An electrolytic capacitor that fails makes gas. This part closes a stepped hole in its rigid cover for years, then opens once.

Heights are from the ledge on the inside of the cover, towards the outside.

- Below the ledge: a recess 9 mm across and 1.5 mm deep, open to the pressure.
- 0 to 3 mm: a neck 4.0 mm across.
- 3 to 6.5 mm: a mouth widening from 4.68 to 4.8 mm, open to the air. Nothing may stand out of it.
- It is pushed in from inside and must hold by itself, with no adhesive.
- Tight at 1.5 bar in service. It must open between 5 and 9 bar, leave at least 4 mm² free, and not fly out.
- Hot glycol vapour, −40 to 105 °C.
- 100,000 a year.

The opening pressure has to come from a thin skin that the fit in the hole doesn't disturb. Silicone stays elastic from −40 to 105 °C. Compression moulding sets the skin's thickness with one core pin.

The plug is a cup, open to the pressure. Its end skin is 3 mm across and 0.8 mm thick. In silicone of 45 to 55 Shore A I expect it to burst at 5 to 9 bar; the first samples need a burst test.

The skin sits in a 4.6 mm head that stands free in the mouth, so nothing squeezes it. The 4.3 mm stem is squeezed to 4.0 mm in the neck and seals there. Its bore closes to about 2.55 mm, which leaves 5 mm² after bursting.

An 8.5 mm flange, 1.5 mm thick, lies on the pressure side, so gas seats the plug instead of throwing it out. The head's 0.5 mm chamfer leads it through the neck, and its edge then holds it. It ends 0.9 mm below the cover's face.

The model, in OpenSCAD:

```openscad
// Vent plug. A cup, open to the inside. Its head snaps over the hole's neck; pressure holds its flange on the cover.

$fn = 96;

COVER_T = 8;
PLUG_SUNK = 0.9;
VENT_NECK_L = 3;
VENT_SEAT_DEPTH = 1.5;
PLUG_D = 4.6;  // the head stands free in the hole's mouth, so that nothing squeezes the diaphragm
PLUG_LEAD = 0.5;
PLUG_NECK_D = 4.3;
PLUG_FLANGE_D = 8.5;
DIAPHRAGM_D = 3;
DIAPHRAGM_T = 0.8;  // bursts at 5 to 9 bar in silicone of 45 to 55 Shore A

stem = COVER_T - VENT_SEAT_DEPTH - PLUG_SUNK;
eps = 0.01;

module head() {
    rotate_extrude()
        polygon([
            [0, VENT_NECK_L],
            [PLUG_D / 2, VENT_NECK_L],
            [PLUG_D / 2, stem - PLUG_LEAD],
            [PLUG_D / 2 - PLUG_LEAD, stem],
            [0, stem]
        ]);
}

module plug() {
    difference() {
        union() {
            head();
            translate([0, 0, -eps])
                cylinder(d = PLUG_NECK_D, h = VENT_NECK_L + 2 * eps);
            translate([0, 0, -VENT_SEAT_DEPTH])
                cylinder(d = PLUG_FLANGE_D, h = VENT_SEAT_DEPTH);
        }
        translate([0, 0, stem - DIAPHRAGM_T - COVER_T])
            cylinder(d = DIAPHRAGM_D, h = COVER_T);
    }
}

plug();
```
